Design the rear half of a small desk pet's case: it closes the case, holds the battery sideways and is the foot that the pet stands on. Positions are from the case's middle, x right, y up, z forward from the seam. The front shell is 38.0 x 38.8 mm with R2.8 corners, a rebate 1.8 deep that starts 0.94 inside the outline, and bosses ending at z -3.8 at x ±15, y ±15.4 for 1.6 x 8 screws with 3.0 heads. The main board's back is at z -2.6, and its 11.4 wide tongue reaches x -17.4 at y -5, under a USB-C socket on the seam. The cell, 20 x 30, is centred at x -1, y -1.5, and ends at z -8.95; its protection board reaches up to y 15.0. A 2.6 x 4.3 switch button slides 1.5 along y about y 6.4, z -2.35, with a 7.0 x 5.7 flange inside the wall, its outer face at x -16.8. An anchor of 1.1 wire comes in through the top wall at x 0, on two legs at z -0.05 and -3.55; the rear leg's foot at y 17.2 reaches z -7.35 and pulls up with 25 N. Yearly need: 20,000, for 1 m drops.

The shell must stand flat, yet leave a simple mould. It is injection moulded in PC-ABS with 3° of draft on the grained sides, but only 1° on the smooth underside, so the pet leans back barely.

The depth of 11.5 mm is the cell's rear face at 8.95, plus 1.05 for a pad and a 1.5 wall. Four ribs flank the cell at 0.7 mm, with 1.0 mm ramps that lead it in, and stop the board 0.2 mm behind its place. Counterbores sink the screw heads, and leave 3.5 mm under each head, so an 8 mm screw reaches 4.5 mm into the front boss.

The lip is 0.96 thick and 1.6 high, chamfered, and broken at socket, switch and anchor. The switch slot and USB opening run out at the seam, so no slides are needed. A groove 0.9 mm deep lets a fingertip reach the button. The anchor's block closes its well off from the inside.

CAD program (CadQuery, mm):

```python
"""Back shell."""

import math
import cadquery as cq

CASE_W, CASE_H, CASE_R = 38.0, 38.8, 2.8
BACK_DEPTH = 11.5
BACK_EDGE_R = 1.5
DRAFT, INNER_DRAFT = 3.0, 1.0  # on the grain, and inside, where ribs and bosses take half
STAND_DRAFT = 1.0  # on the back shell's smooth bottom face
WALL, SIDE_WALL, INSIDE_R, RIB = 1.5, 2.0, 0.5, 0.9
BACK_FLOOR = WALL - BACK_DEPTH
LIP = 0.96
LIP_HEIGHT = 1.6
LIP_DRAFT = 1.5
SCREW_X, SCREW_Y = 15.0, 15.4
SCREW_LENGTH = 8.0
SCREW_GRIP = 4.5
SCREW_HOLE_D = 2.0
COUNTERBORE_D = 3.3
BACK_BOSS_D = 5.2
LEAD_IN, SUNK = 0.3, 0.3  # chamfers that guide assembly; how far ribs and bosses reach into the wall that they stand on
BOARD_RIB_REACH = 4.0
CELL_RIB_YS, CELL_PLAY, CELL_LEAD_IN = (-7.0, 1.2), 0.7, 1.0
USB_OPENING = (9.6, 3.8)
SWITCH_GROOVE, SWITCH_GROOVE_DEPTH, SWITCH_GROOVE_BACKING = (6.4, 8.8), 0.9, 0.5  # widths at its floor and its mouth
BOARD_LEFT_X = -15.65
BOARD_T = 1.0
TONGUE_W, TONGUE_X, TONGUE_PLAY = 11.4, -17.4, 0.3  # carries the USB socket into the wall
BOARD_FRONT = -1.6
BOARD_BACK = BOARD_FRONT - BOARD_T
BOARD_PLAY, BOARD_RELIEF = 0.2, 2.0
BOARD_STOP_Z = BOARD_BACK - BOARD_PLAY  # the back shell's ribs
BOSS_Z = BOARD_BACK - 1.2  # where the bosses of the two shells meet: the front shell's guide the board before its spring contacts touch the display
SCREW_Z = BOSS_Z - (SCREW_LENGTH - SCREW_GRIP)
USB_AT = (-15.2, -5.0)  # low in the left wall, so that the pet stands while it charges; its mouth is near enough to the outside for a plug to seat
SWITCH_AT = (-13.5, 6.4)
SWITCH_TRAVEL = 1.5
CAP_X, CAP_Z, CAP_PLAY = -16.8, -2.35, 0.2  # the outer face of its flange, and its middle
CAP_BUTTON = (2.6, 4.3, 2.15)
CAP_FLANGE = (7.0, 5.7, 1.0)
SWITCH_SLOT = (CAP_BUTTON[0] + SWITCH_TRAVEL + 2 * CAP_PLAY, CAP_BUTTON[1] / 2 + CAP_PLAY - CAP_Z)
CELL = (20.0, 30.0, 6.0)
CELL_AT = (-1.0, -1.5)  # to the left, off the main board's antenna
ANCHOR_WIRE = 1.1
ANCHOR_R = 1.75
ANCHOR_Z = -1.8
ANCHOR_FOOT_Y = 17.2
ANCHOR_HOLE_D, ANCHOR_WELL_W, ANCHOR_RAMP, ANCHOR_BLOCK_W, ANCHOR_BLOCK_Y = 1.15, 1.3, 0.7, 3.2, 15.8
SCREW_SPOTS = [(sx * SCREW_X, sy * SCREW_Y) for sx in (-1, 1) for sy in (-1, 1)]


def level(z, toward, at=(0, 0)):
    """A workplane at z, centred on at, that faces the level toward."""
    return cq.Workplane(cq.Plane(origin=(at[0], at[1], z), xDir=(1, 0, 0), normal=(0, 0, math.copysign(1, toward - z))))


def lean(height, angle=DRAFT):
    return abs(height) * math.tan(math.radians(angle))


def outline(inset=0.0):
    """The case's outline, drawn in by inset."""
    return cq.Sketch().rect(CASE_W - 2 * inset, CASE_H - 2 * inset).vertices().fillet(CASE_R - inset)


def rib(x0, x1, y0, y1, floor, top, ramp=0.0, facing=(0, 0)):
    """A drafted rib of that plan at its free end, standing on floor; a ramp eases its upper end on the side that is facing something."""
    x, y, width, length = (x0 + x1) / 2, (y0 + y1) / 2, abs(x1 - x0), abs(y1 - y0)
    grown = 2 * lean(top - floor, INNER_DRAFT / 2)
    blade = level(floor, top, (x, y)).rect(width + grown, length + grown).extrude(abs(top - floor), taper=INNER_DRAFT / 2)
    if ramp:
        start = (x + facing[0] * (width / 2 - ramp), y + facing[1] * (length / 2 - ramp), top)
        slope = cq.Plane(origin=start, normal=(facing[0], facing[1], 1))
        blade = blade.cut(cq.Workplane(slope).rect(10, 10).extrude(5))
    return blade


def pin(at, d, floor, top):
    """A drafted boss or core pin, d across at its free end."""
    return (
        level(floor, top, at)
        .circle(d / 2 + lean(top - floor, INNER_DRAFT / 2))
        .extrude(abs(top - floor), taper=INNER_DRAFT / 2)
    )


def lead_in(at, d, z, inward):
    """The chamfer at the mouth of a hole that runs from z along inward (1 or -1)."""
    return level(z, z + inward, at).circle(d / 2 + LEAD_IN).extrude(1.5 * LEAD_IN, taper=45)


def anchor_well():
    """The blind well for the anchor's legs, walled off from the inside; its ends slope to the holes for the feet."""
    legs, over_foot = 2 * ANCHOR_R + ANCHOR_WELL_W, ANCHOR_FOOT_Y + ANCHOR_WIRE / 2
    heels = legs + 2 * ANCHOR_RAMP
    sections = [
        cq.Workplane("XZ", origin=(0, y, ANCHOR_Z)).slot2D(length, ANCHOR_WELL_W, 90).val()
        for y, length in (
            (ANCHOR_FOOT_Y - ANCHOR_WELL_W / 2, heels),
            (over_foot, heels),
            (over_foot + ANCHOR_RAMP, legs),
            (CASE_H / 2 + 1, legs),
        )
    ]
    return cq.Workplane(obj=cq.Solid.makeLoft(sections, True))


def back_skin():
    """The back shell's outside: the face that the pet stands on, the groove for a fingertip at the switch, and the counterbores of the screws."""
    x, y, drawn_in = CASE_W / 2, CASE_H / 2, lean(BACK_DEPTH)
    sides = (
        cq.Workplane("YZ")
        .polyline([(-y, 0), (y, 0), (y - drawn_in, -BACK_DEPTH), (lean(BACK_DEPTH, STAND_DRAFT) - y, -BACK_DEPTH)])
        .close()
        .extrude(CASE_W, both=True)
    )
    skin = (
        cq.Workplane("XZ")
        .polyline([(-x, 0), (x, 0), (x - drawn_in, -BACK_DEPTH), (drawn_in - x, -BACK_DEPTH)])
        .close()
        .extrude(CASE_H, both=True)
        .intersect(sides)
        .edges("not #Z")
        .fillet(CASE_R)
        .faces("<Z")
        .edges()
        .fillet(BACK_EDGE_R)
    )
    floor, mouth = (width / 2 for width in SWITCH_GROOVE)
    along_wall = cq.Plane(origin=(-x, SWITCH_AT[1], 0), xDir=(1, 0, lean(1)), normal=(-lean(1), 0, 1))
    skin = skin.cut(
        cq.Workplane(along_wall)
        .polyline([(SWITCH_GROOVE_DEPTH, -floor), (SWITCH_GROOVE_DEPTH, floor), (-0.1, mouth), (-0.1, -mouth)])
        .close()
        .extrude(BACK_DEPTH + 1, both=True)
    )
    for at in SCREW_SPOTS:
        skin = skin.cut(pin(at, COUNTERBORE_D, -BACK_DEPTH - 1, SCREW_Z))
    return skin


inner_x, inner_y, floor = CASE_W / 2 - SIDE_WALL, CASE_H / 2 - SIDE_WALL, BACK_FLOOR - SUNK

# the room inside, less all that stands in it
room = (
    level(0, BACK_FLOOR)
    .placeSketch(outline(SIDE_WALL))
    .extrude(-BACK_FLOOR, taper=INNER_DRAFT)
    .faces("<Z")
    .edges()
    .fillet(INSIDE_R)
)
for x, y in SCREW_SPOTS:
    room = room.cut(pin((x, y), BACK_BOSS_D, floor, BOSS_Z))
    room = room.cut(rib(x - RIB / 2, x + RIB / 2, y - math.copysign(BOARD_RELIEF + 0.1, y), y - math.copysign(BOARD_RIB_REACH, y), floor, BOARD_STOP_Z))
# Ribs that back the board and flank the cell, with a ramp on its side
for side in (-1, 1):
    for y in CELL_RIB_YS:
        room = room.cut(rib(CELL_AT[0] + side * (CELL[0] / 2 + CELL_PLAY), side * CASE_W / 2, y - RIB / 2, y + RIB / 2, floor, BOARD_STOP_Z, CELL_LEAD_IN, (-side, 0)))
# The wall is made up again behind the switch's groove, to the rear of the cap
room = room.cut(rib(-CASE_W / 2, SWITCH_GROOVE_BACKING - inner_x, SWITCH_AT[1] - SWITCH_GROOVE[0] / 2, SWITCH_AT[1] + SWITCH_GROOVE[0] / 2, floor, CAP_Z - CAP_FLANGE[1] / 2 - CAP_PLAY))
# Block for the anchor's well
room = room.cut(rib(-ANCHOR_BLOCK_W / 2, ANCHOR_BLOCK_W / 2, ANCHOR_BLOCK_Y, CASE_H / 2, floor, 0, 0.2, (0, -1)))

# Lip with a lead-in, broken at the USB socket, the switch and the anchor
lip = (
    level(0, LIP_HEIGHT)
    .placeSketch(outline(SIDE_WALL - LIP))
    .extrude(LIP_HEIGHT, taper=LIP_DRAFT)
    .faces(">Z")
    .edges()
    .chamfer(LEAD_IN)
    .cut(
        level(LIP_HEIGHT, 0)
        .placeSketch(outline(SIDE_WALL - lean(LIP_HEIGHT, INNER_DRAFT / 2)))
        .extrude(LIP_HEIGHT + 0.5, taper=INNER_DRAFT / 2)
    )
)
for at, size in (
    ((-inner_x, USB_AT[1]), (4, TONGUE_W + 2 * TONGUE_PLAY + 0.4)),
    ((-inner_x, SWITCH_AT[1]), (4, SWITCH_SLOT[0] + 4 * LEAD_IN)),
    ((0, inner_y), (ANCHOR_BLOCK_W + 0.6, 4)),
):
    lip = lip.cut(cq.Workplane("XY", origin=(*at, 0)).box(*size, LIP_HEIGHT, centered=(True, True, False)))

shell = back_skin().cut(room).union(lip)
shell = shell.cut(pin((0, ANCHOR_FOOT_Y), ANCHOR_HOLE_D, ANCHOR_Z - ANCHOR_R, BACK_FLOOR))
shell = shell.cut(anchor_well())
shell = shell.cut(lead_in((0, ANCHOR_FOOT_Y), ANCHOR_WELL_W, 0, -1))
for at in SCREW_SPOTS:
    shell = shell.cut(pin(at, SCREW_HOLE_D, BOSS_Z, SCREW_Z))
# USB opening, and the recess for the board's tongue
shell = shell.cut(cq.Workplane("YZ", origin=(-CASE_W / 2 - 1, USB_AT[1], 0)).slot2D(*USB_OPENING).extrude(1 + SIDE_WALL + 0.4))
shell = shell.cut(rib(TONGUE_X - TONGUE_PLAY, BOARD_LEFT_X, USB_AT[1] - TONGUE_W / 2 - TONGUE_PLAY, USB_AT[1] + TONGUE_W / 2 + TONGUE_PLAY, 0.5, BOARD_STOP_Z))
# Slot for the switch's cap, open to the seam
shell = shell.cut(rib(-CASE_W / 2, CAP_X + 0.1, SWITCH_AT[1] - SWITCH_SLOT[0] / 2, SWITCH_AT[1] + SWITCH_SLOT[0] / 2, 0.5, -SWITCH_SLOT[1]))

result = shell
```
